Hold the mower's battery down. It is a sealed 12 V block, 166 mm long, 125 mm wide and 8 kg, standing on a plate that tilts to 45 degrees and shakes all day. A frame round its foot already stops it sliding; your part only keeps it from lifting.

Measure from the centre of the battery's top. Two upright M6 rods stand 93 mm to either side, along the length, and rise 13 mm above the top. The terminals are 16 mm posts, 62 mm to either side and 40 mm toward the engine end; leads leave them sideways. A part that shifts in use must not bridge them. Count on 5 g upward, about 400 N. Crews change batteries in the field with one spanner. 200 a year.

A plain bar across the middle of the battery does this. I laser-cut it from 4.76 mm S235, 212 mm long with round ends and 26 mm wide, with two 6.6 mm holes 186 mm apart for the rods. It lifts off after two nuts.

The width leaves 19 mm between the bar's edge and the terminal posts, and the rods keep it from turning toward them.

The battery pushes on 166 mm of the bar's length while the rods hold its ends. The moment in the middle is 200 N × (93 − 41.5) mm = 10.3 N m. On a section of 98 mm³ that is 105 MPa. In 3 mm sheet the same load would give about 264 MPa and bend it for good, so I stay with 4.76 mm and need no folded edges.

The model, in build123d:

```python
"""Battery clamp."""

from functools import cache
from build123d import *

PLATE = 4.76
CLEAR = {3: 3.2, 4: 4.5, 5: 5.5, 6: 6.6, 8: 9, 10: 11, 12: 13}  # ISO 273
BATTERY_RODS = 93


def punch(d, points):
    with Locations(*points):
        Circle(d / 2, mode=Mode.SUBTRACT)


@cache
def make_battery_clamp():
    with BuildPart() as part:
        with BuildSketch():
            SlotCenterToCenter(2 * BATTERY_RODS, 26)
            punch(CLEAR[6], [(s * BATTERY_RODS, 0) for s in (1, -1)])
        extrude(amount=PLATE)
    return part.part


result = make_battery_clamp()
```
